- Covers half of the lower flank of a long machine bed. The same piece, turned end for end, serves the opposite flank.
- Datum: x from the bed's end, y from its middle plane, z from the floor.
- Bed side: flat face at y = 850, with M6 threads at z = 466 and x = 125, 555, 985, 1,415 and 1,845. A rail bar, fillet-welded to this face, starts at z = 478.
- End panel, 2.28 thick: its outer line runs (x, z) from (0, 732) towards (-52, 400), a corner that is rolled to 780 inside radius, on to (130, 110), then inward to x = 165.
- The next half starts at x = 1,945.5.
- A moving gantry foot passes at y = 908 above z = 450, and at y = 927 down to z = 405.
- Brackets lie below z = 108.
- The bed's ties end at y = 835, from z = 108 to 210, centred on x = 480 and 1,945.
- Bears knocks from shoes and trolleys; dusty workshop.
- 80 a year.

This is a long cover that carries only itself and the odd kick, so I fold it from 2.28 mm DC01 sheet. As half a flank it is 1,936 mm long and fits a 3 m press brake, which the whole flank would not.

Three bends shape it. A 22 mm flange lies flat on the bed's side, with five 6.6 mm holes on the M6 threads, and ends at z = 472, 6 mm under the rail bar. A usual 5 mm fillet weld along the bar's lower edge reaches down to z = 473, so a flange that ended only 2 mm under the bar would ride on it with its top 3 mm. The flange clears the weld by 1 mm and keeps 2.7 mm of metal above the holes. Below it the sheet slopes out to y = 900, which leaves 27 mm to the passing foot, then leans back in to a return at the bottom. That return stiffens the free edge and stays 2 mm above the brackets.

Up to z = 389 the laser cuts the end to the panel's curve with a 1 mm gap; above that it is straight, at x = 8. A notch 8 mm high clears the panel's own return. At the other end, 1 mm is left to the next half.

CAD program (OpenSCAD, mm):

```openscad
// Skirt left.
// Half of a flank: the brake is 3,000 long, so the skirt has a seam at its middle

$fn = 96;

SHEET = 2.28;
BEND_R = 2.5;
CLEAR_6 = 6.6;
BED_L = 3890;
BED_TOP = 730;
BED_HALF = 850;
SKIRT_HALF = 900;
TABLE_X = 120;
SKIRT_BOTTOM = 110;
SKIRT_SCREW_Z = 466;
SKIRT_SCREW_X = [100, 530, 960, 1390, 1820];
SKIRT_LINE = [[838, SKIRT_BOTTOM], [860, SKIRT_BOTTOM], [SKIRT_HALF, 420], [BED_HALF + SHEET, 450], [BED_HALF + SHEET, 472]];  // ends 1 under the rail bar's weld
END_LINE = [[TABLE_X - 0.5, BED_TOP + SHEET], [0, BED_TOP + SHEET], [-52, 400], [130, SKIRT_BOTTOM], [165, SKIRT_BOTTOM]];
END_RADII = [BEND_R, 780, BEND_R];
END_FN = 720;  // facets per turn of the end panel's large curve
eps = 0.1;

function heading(a, b) = atan2(b.y - a.y, b.x - a.x);
function left(angle) = [-sin(angle), cos(angle)];

// The arc at corner b of the line a, b, c.
function bend(a, b, c, r, t, depth, fn) =
    let (
        start = heading(a, b),
        turn = atan2(cross(b - a, c - b), (b - a) * (c - b)),
        side = sign(turn),
        radius = r + (turn > 0 ? t : 0),
        back = radius * tan(abs(turn) / 2),
        centre = b - back * [cos(start), sin(start)] + side * radius * left(start),
        steps = ceil(fn * abs(turn) / 360)
    )
    [for (i = [0:steps]) centre + (depth - side * radius) * left(start + turn * i / steps)];

// The points of a bent line, at a depth into a sheet t thick that lies to its left; r is the inside radius.
function sheet_side(points, r, t, depth, fn = $fn) =
    let (n = len(points))
    [
        points[0] + depth * left(heading(points[0], points[1])),
        for (k = [1:n - 2])
            each bend(points[k - 1], points[k], points[k + 1], r, t, depth, fn),
        points[n - 1] + depth * left(heading(points[n - 2], points[n - 1]))
    ];

// Section of a bent sheet.
module folded(points, r = BEND_R, t = SHEET) {
    near = sheet_side(points, r, t, 0);
    far = sheet_side(points, r, t, t);
    polygon(concat(near, [for (i = [len(far) - 1:-1:0]) far[i]]));
}

// All that lies behind the end panel's curve.
module inside_end_panel(gap) {
    curve = sheet_side([for (i = [1:3]) END_LINE[i]], END_RADII[1], SHEET, SHEET + gap, END_FN);
    polygon(concat(curve, [[BED_L, 0], [BED_L, BED_TOP + 50]]));
}

module skirt_left() {
    difference() {
        intersection() {
            translate([8, 0, 0])
                rotate([90, 0, 90])
                    linear_extrude(BED_L / 2 - 0.5 - 8)
                        folded(SKIRT_LINE);
            translate([0, 2 * SKIRT_HALF, 0])
                rotate([90, 0, 0])
                    linear_extrude(2 * SKIRT_HALF)
                        inside_end_panel(1);
        }

        cube([END_LINE[4].x + 25, SKIRT_HALF, SKIRT_BOTTOM + 8]);

        for (x = SKIRT_SCREW_X)
            translate([BED_L / 2 - x, BED_HALF + SHEET + eps, SKIRT_SCREW_Z])
                rotate([90, 0, 0])
                    cylinder(d = CLEAR_6, h = SHEET + 2 * eps);
    }
}

skirt_left();
```
